- Uppermost layer of a vacuum pump head: it passes the pull of the head's screws into a soft PTFE block, which creeps under load.
- Block underneath: 87 mm square with 5 mm corner radii.
- Screws: four M4, at ±34.5 mm both ways from the centre, passing down through the block. Each is tightened to 0.8 N m, about 1,000 N, and is undone with an ordinary screwdriver at service.
- Above it: open bench space, with glassware that may drip solvents. The top is wiped with 70% ethanol. The pumped vapour does not reach this part.
- Room: up to 29 mm above the block.
- Two heads per pump and 3,000 pumps make 6,000 a year.

PTFE creeps away from a concentrated load. A bare M4 countersunk head, 8.4 mm across over a 4.5 mm hole, has 39.5 mm² under it, so 1,000 N presses with 25 MPa. A metal plate over the whole block brings the average down to 4,000 N / (87 × 87 mm²) = 0.5 MPa.

The plate therefore has the block's full outline, 87 mm square with 5 mm corners. It is flat and needed 6,000 times a year, which suits blanking from 5052 aluminium sheet. The vapour never touches it, so aluminium will do; its coating's resistance to solvent drips is to be tested.

Countersinks let the screw heads lie flush, which leaves a top that wipes clean. They are 9.4 mm across at 90° over 4.5 mm holes, and so 2.45 mm deep. In 3 mm sheet that leaves a 0.55 mm land below the cone. In 2.5 mm sheet it would be 0.05 mm, a knife edge.

The part in CadQuery (millimetres):

```python
"""Top plate."""

import cadquery as cq

M4_CLEAR = 4.5
HEAD = 87
HEAD_R = 5
HEAD_SCREW = 34.5
HEAD_SCREWS = [(a * HEAD_SCREW, b * HEAD_SCREW) for a in (-1, 1) for b in (-1, 1)]
PLATE_T = 3
SINK_D = 9.4

result = (
    cq.Workplane("XY")
    .rect(HEAD, HEAD)
    .extrude(PLATE_T)
    .edges("|Z")
    .fillet(HEAD_R)
    .faces(">Z")
    .workplane(origin=(0, 0, PLATE_T))
    .pushPoints(HEAD_SCREWS)
    .cskHole(M4_CLEAR, SINK_D, 90)
)
```
